A roller on a swinging jib must be set against its column after assembly, because the welded parts vary by a millimetre or so. The part asked for lies between the roller's bearings and its fixed pin, and does the setting.

From the face of the shelf it stands on:
- The bearings' inner rings, 25 mm bore, with their washer and spacer, stack up to 59 mm. They must not be squeezed.
- The pin is 16 mm in diameter and passes right through. Its 22 mm neck comes down on top of the part and clamps it to the shelf.
- A plate begins at 75.7 mm.
- The roller's load is up to 13.5 kN, sideways.
- A fitter sets it with an ordinary spanner, reached from the side.
- 400 a year, two per machine.

A sleeve with its bore off centre moves the roller when it is turned, and needs no slots. I put the 16 mm bore 2 mm off the axis, which moves the roller up to 2 mm either way. The thinnest wall is still 2.5 mm.

It is turned from 31.75 mm hexagon bar, so the spanner head, 14 mm high, costs nothing. C45 suits the bending and the clamping. Zinc keeps it from rusting to the pin.

The 25 mm barrel is 59.2 mm long, which leaves the bearing stack 0.2 mm free. Above it a 31 mm collar, 1 mm thick, keeps the hexagon's corners off the bearing's outer ring. The whole part is 74.2 mm high, so the pin's neck clamps it before the plate 1.5 mm above can touch. The bore is drilled and reamed in a jig after turning.

CAD program (CadQuery, mm):

```python
"""Eccentric. With the arm folded it is turned with a 32 spanner until the roller bears on the column, then clamped on the shelf by the pin's neck."""

import math

import cadquery as cq

LEAD_IN = 0.5
ROLLER_H = 56
ROLLER_GAP = 3
ROLLER_BEARING = (25, 52, 20.6)
ROLLER_ABUT = 31
ECCENTRIC, ECCENTRIC_FLATS, ECCENTRIC_HEAD, ROLLER_PIN_D = 2, 31.75, 14, 16  # sets each roller against the column
ECCENTRIC_SEAT = ROLLER_GAP + ROLLER_H + 0.2
ECCENTRIC_L = ECCENTRIC_SEAT + 1 + ECCENTRIC_HEAD


def half_section(*points):
    """A turned piece's half section, as (radius, z)."""
    return cq.Workplane("XZ").polyline(points).close()


r, head = ROLLER_BEARING[0] / 2 - 0.005, ECCENTRIC_L - ECCENTRIC_HEAD
sleeve = (
    half_section((0, 0), (r - LEAD_IN, 0), (r, LEAD_IN), (r, ECCENTRIC_SEAT), (ROLLER_ABUT / 2, ECCENTRIC_SEAT), (ROLLER_ABUT / 2, head), (0, head))
    .revolve(360, (0, 0, 0), (0, 1, 0))
    .union(
        cq.Workplane("XY", origin=(0, 0, head))
        .polygon(6, ECCENTRIC_FLATS / math.cos(math.pi / 6))
        .extrude(ECCENTRIC_HEAD)
    )
    .faces(">Z")
    .workplane(origin=(0, ECCENTRIC, 0))
    .hole(ROLLER_PIN_D)
)

result = sleeve
```
